A hand screw locks a rotating microscope stage by pushing this small part against the stage's flange. Radii are from the flange's axis.

- It slides in a radial hole of 4.2 mm in a fixed ring, whose bore has a radius of 59 mm.
- The flange, hard-anodised aluminium, slopes at 30 degrees to its axis and widens downward. On the hole's centre line its radius is 57.44 mm. The part must lie flat on it.
- The screw has a flat 3.8 mm end and presses with up to 500 N. Its thread begins at a radius of 63 mm.
- A 1.5 mm pin, parallel to the flange's axis, crosses the hole at a radius of 61.7 mm, its centre 1.8 mm beside the hole's. It must keep the part from rolling and from falling out either way.
- To release the flange, the part moves back at least 2.64 mm.
- Two per stage, 4,000 a year.

Brass is softer than the flange's hard coat, so the shoe gives before the flange is marked. I saw it from 4 mm rod, with one end cut at the flange's 30 degrees. On its centre line it is 6.5 mm long, which brings its outer end to 63.94 mm, where the screw can reach it.

The pin works on a flat milled along one side, 1 mm from the axis. The pin's near side stands 1.05 mm out, so 0.05 mm of play remains and the shoe can roll by only a few degrees.

The flat is 4.8 mm long and ends in shoulders. Less the pin's 1.5 mm, that gives 3.3 mm of movement: 0.5 mm inward past the clamping place and 2.8 mm outward, enough for the 2.64 mm that frees the flange.

Beside the flat about 10 mm² remains, so 500 N gives 50 MPa on average.

CAD program (CadQuery, mm):

```python
"""Lock shoe, from the middle of its slanted face: z runs outward along the hole, x down along the flange's axis, and y toward the pin."""

from math import radians, tan
import cadquery as cq

NECK_D, NECK_Z, DOVETAIL = 112, -5.5, 30
LOCK_Z = -8
SHOE_D = 4
SHOE_L = 6.5
SHOE_X = NECK_D / 2 + (NECK_Z - LOCK_Z) * tan(radians(DOVETAIL))
SHOE_PIN_D = 1.5
SHOE_PIN_X = 61.7
SHOE_FLAT = 1
SHOE_TRAVEL = (-0.5, 2.8)  # the flat's shoulders keep it captive: inward past the clamping place, outward until the flange lifts out
SHOE_FLAT_L, SHOE_FLAT_Z = SHOE_TRAVEL[1] - SHOE_TRAVEL[0] + SHOE_PIN_D, SHOE_PIN_X - SHOE_X - sum(SHOE_TRAVEL) / 2

slant = SHOE_D * tan(radians(DOVETAIL))
below = (
    cq.Workplane("XZ")
    .polyline([(-SHOE_D, -slant), (SHOE_D, slant), (SHOE_D, -2 * SHOE_L), (-SHOE_D, -2 * SHOE_L)])
    .close()
    .extrude(SHOE_D, both=True)
)
flat = cq.Workplane("XY", origin=(0, SHOE_FLAT + SHOE_D / 2, SHOE_FLAT_Z)).box(SHOE_D, SHOE_D, SHOE_FLAT_L)

shoe = cq.Workplane("XY").circle(SHOE_D / 2).extrude(SHOE_L, both=True).cut(below).cut(flat)

result = shoe
```
